- Right-hand side of a child's balance bike frame, joining steering head, saddle post and rear wheel.
- Datum: steering axis at the head's mid-height. "Up" runs along that axis; "out" is from the bike's middle plane.
- Head tab: flat face 2 mm out. Two bolts 33 mm behind, 27.5 mm up and down; 8 mm barrels, 14 mm heads.
- Saddle packer: glued inside, face 25 mm out at 278.5 mm behind, opening 6° rearward. M6 bolts there, 3 mm up and 37 mm down.
- Rear axle: 490.1 mm behind, 57.9 mm down. A 16 mm spacer ends 49.2 mm out; nut barrel 10 mm, head 15 mm.
- Rear tyre, 255 × 40 mm: clearance at least 12 mm.
- The swinging fork's opening spans 44.5 mm down to 45.5 mm up; gaps there under 5 mm. A fixed guard ends 9 mm behind the axis.
- Loads: 35 N·m at the head, 750 N per seat bolt.
- Outdoors; 20,000 a year.

The plate must lie flat at the head and stand 47 mm out at the axle, so it is pressed from birch plywood with one bend, then routed and painted. It stays flat to about 60 mm behind the steering axis, then runs out at 6°. That also matches the packer and clears the tyre by 15 mm.

Thickness is 9 mm. A seat bolt's 750 N on 6 × 7.5 mm of wood is 17 MPa, which birch plywood bears. Depth is about 80 mm along the middle, falling to 53 mm round the axle.

The front edge is 83.5 mm high, leaving 2.5 mm below and 4 mm above to the fork, both under the 5 mm limit.

Bolt heads need faces square to the bolts, so 16 mm seats are sunk 1.5 mm, on an angle jig where the plate slants. A 15.9 mm seat inside, 2 mm deep, grips the spacer while the wheel goes in. Outline edges are rounded 2 mm for small hands.

CAD program (FreeCAD, mm):

```python
"""Right plate.

The origin is on the steering axis, 246 mm below the head's mid-height.
x (u) runs forward, y (w) up the steering axis, z out from the bike's middle plane.
"""

import FreeCAD as App
import Part
from FreeCAD import Vector
from math import cos, radians, sin, tan

WHEELBASE = 525
RAKE = 21
EDGE_R = 2  # on the edges of plates, fork and post
REAR_AXLE = (-WHEELBASE * cos(radians(RAKE)), WHEELBASE * sin(radians(RAKE)))
SPACER_D = 16
SPACER_SUNK = 2
SPACER_PRESS = 0.1
FRAME_HOLE = 8.2
AXLE_HOLE = 10.2
M6_HOLE = 6.5
SEAT_D, SEAT_DEPTH = 16, 1.5  # the sunk seats of the heads
PLATE_T, SPLAY, BEND_AT, BEND_R = 9, 6, -60, 150
PLATE_FRONT, PLATE_TOP, PLATE_LOW, PLATE_CORNER = -10, 287.5, 204, 3
CREST, KNEE, TAIL, TAIL_R = (-232, 277), (-211, 198), (-486, 189), 26.5
TAIL_ANGLES = (110, 277.5)
HEAD_W = 246
HEAD_BOLTS = [(-33, HEAD_W + side * 27.5) for side in (1, -1)]
POST_U, POST_PITCH = -278.5, 20
POST_HOLES = [(POST_U, 169 + k * POST_PITCH) for k in range(5)]  # three heights
SEAT_BOLTS = POST_HOLES[2::2]
TAB_T = 4
FACE = App.Placement(
    Vector(0, 0, (TAB_T + PLATE_T) / 2 + BEND_AT * tan(radians(SPLAY))),
    App.Rotation(Vector(0, 1, 0), SPLAY),
)  # middle of a plate's splayed part
FORK_TOP = 344


def polar(radius, angle, centre=(0, 0)):
    return centre[0] + radius * cos(radians(angle)), centre[1] + radius * sin(radians(angle))


def inner_face(u):
    """Distance of a side plate's inner face from the middle of the bike."""
    return TAB_T / 2 + max(BEND_AT - u, 0) * tan(radians(SPLAY))


def head_seat(u):
    """The same for the face that a bolt's head bears on."""
    return round(inner_face(u) + PLATE_T - SEAT_DEPTH, 1)


SPACER_SEAT = round(inner_face(REAR_AXLE[0]) + SPACER_SUNK, 1)  # a seat in each plate, square to the rear axle


def bent_sheet():
    """A sheet with one round bend, longer and higher than the plate."""
    length = BEND_AT - (TAIL[0] - 2 * TAIL_R)
    centre = (BEND_AT + BEND_R * tan(radians(SPLAY / 2)), (TAB_T + PLATE_T) / 2 + BEND_R)
    outer, inner = [
        [Vector(x, 0, z) for x, z in (polar(r, 270 - a, centre) for a in (0, SPLAY / 2, SPLAY))]
        for r in (BEND_R + PLATE_T / 2, BEND_R - PLATE_T / 2)
    ]
    x, z = polar(length, 180 - SPLAY)
    along = Vector(x, 0, z)
    edges = [Part.Arc(*outer).toShape()]
    edges += Part.makePolygon([outer[2], outer[2] + along, inner[2] + along, inner[2]]).Edges
    edges.append(Part.Arc(inner[2], inner[1], inner[0]).toShape())
    edges += Part.makePolygon(
        [inner[0], Vector(0, 0, TAB_T / 2 + PLATE_T), Vector(0, 0, TAB_T / 2), outer[0]]
    ).Edges
    return Part.Face(Part.Wire(edges)).extrude(Vector(0, FORK_TOP, 0))


def tangent_arc(start, tangent, end):
    """An arc that leaves start along the unit vector tangent."""
    chord = end - start
    along = chord / chord.Length
    middle = start + (tangent + along) * (chord.Length / (2 * (1 + tangent.dot(along))))
    return Part.Arc(start, middle, end)


def plate_outline():
    top, low = (Vector(*polar(TAIL_R, angle, TAIL), 0) for angle in TAIL_ANGLES)
    knee = Vector(*KNEE, 0)
    front_low = Vector(PLATE_FRONT, PLATE_LOW, 0)
    front_top = Vector(PLATE_FRONT, PLATE_TOP, 0)
    curves = [
        Part.Arc(top, Vector(*polar(TAIL_R, 180, TAIL), 0), low),
        Part.LineSegment(low, knee),
        tangent_arc(knee, (knee - low) / (knee - low).Length, front_low),
        Part.LineSegment(front_low, front_top),
        Part.Arc(front_top, Vector(*CREST, 0), top),
    ]
    face = Part.Face(Part.Wire([curve.toShape() for curve in curves]))
    outline = face.translated(Vector(0, 0, -2 * PLATE_T)).extrude(Vector(0, 0, 4 * PLATE_T))
    corners = [
        edge
        for edge in outline.Edges
        if edge.BoundBox.ZLength > PLATE_T and abs(edge.CenterOfMass.x - PLATE_FRONT) < 0.001
    ]
    outline = outline.makeFillet(PLATE_CORNER, corners)
    outline.Placement = FACE
    return outline


def plate_holes(hand):
    """hand: 1 on the right, where the bolts go in; -1 on the left, where their sleeve nuts sit."""
    return [(HEAD_BOLTS, FRAME_HOLE), (SEAT_BOLTS, M6_HOLE if hand > 0 else FRAME_HOLE), ([REAR_AXLE], AXLE_HOLE)]


def middle_normal(face):
    u0, u1, v0, v1 = face.ParameterRange
    return face.normalAt((u0 + u1) / 2, (v0 + v1) / 2)


hand = 1

plate = bent_sheet().common(plate_outline()).removeSplitter()
across = FACE.Rotation.multVec(Vector(0, 0, 1))
rim = [
    edge
    for face in plate.Faces
    if abs(middle_normal(face).z) < 0.5
    for edge in face.Edges
    if abs(edge.tangentAt(edge.FirstParameter).dot(across)) < 0.5
]
plate = plate.makeFillet(EDGE_R, rim)
for places, d in plate_holes(hand):
    for u, w in places:
        seat = head_seat(u)
        plate = plate.cut(Part.makeCylinder(d / 2, PLATE_T, Vector(u, w, seat - PLATE_T)))
        plate = plate.cut(Part.makeCylinder(SEAT_D / 2, PLATE_T, Vector(u, w, seat)))
plate = plate.cut(
    Part.makeCylinder((SPACER_D - SPACER_PRESS) / 2, PLATE_T, Vector(*REAR_AXLE, SPACER_SEAT - PLATE_T))
)

result = plate.removeSplitter()
Part.show(result)
```
